The preload of a crank's two tapered bearings in a robot gearbox is set by the distance between the rear bearing's cup and a circlip behind it, nominally 0.6 mm but different in every unit, and this part has to fill it. Cup and circlip sit in a 27.985 mm bore; the cup's flat back reaches from 22.2 to 27.4 mm in diameter, and an 18.5 mm clip on the crank must pass through the middle during assembly. It works in oil, under the bearing's axial load, and 7,500 are used a year.

Because the gap differs from unit to unit, the shim is a plain ring whose thickness is finished last. It is blanked from hardened spring-steel strip thicker than needed, then ground on both faces to the measured stack, 0.6 mm as drawn. At 7,500 a year the blanking die is worth having.

An outside of 27.7 mm leaves 0.14 mm all round in the bore, so the shim drops in and still lies centred. The 23 mm hole is slightly wider than the cup's own opening. The clip passes with more than 2 mm to spare on each side, while a band over 2 mm wide still backs the cup.

The model, in build123d:

```python
"""Crank shim."""

from build123d import *

SHIM_D, SHIM_BORE, SHIM_T = 27.7, 23, 0.6
outside = SHIM_D
bore = SHIM_BORE
thickness = SHIM_T

with BuildPart() as ring:
    with BuildSketch():
        Circle(outside / 2)
        Circle(bore / 2, mode=Mode.SUBTRACT)
    extrude(amount=thickness)

result = ring.part
```
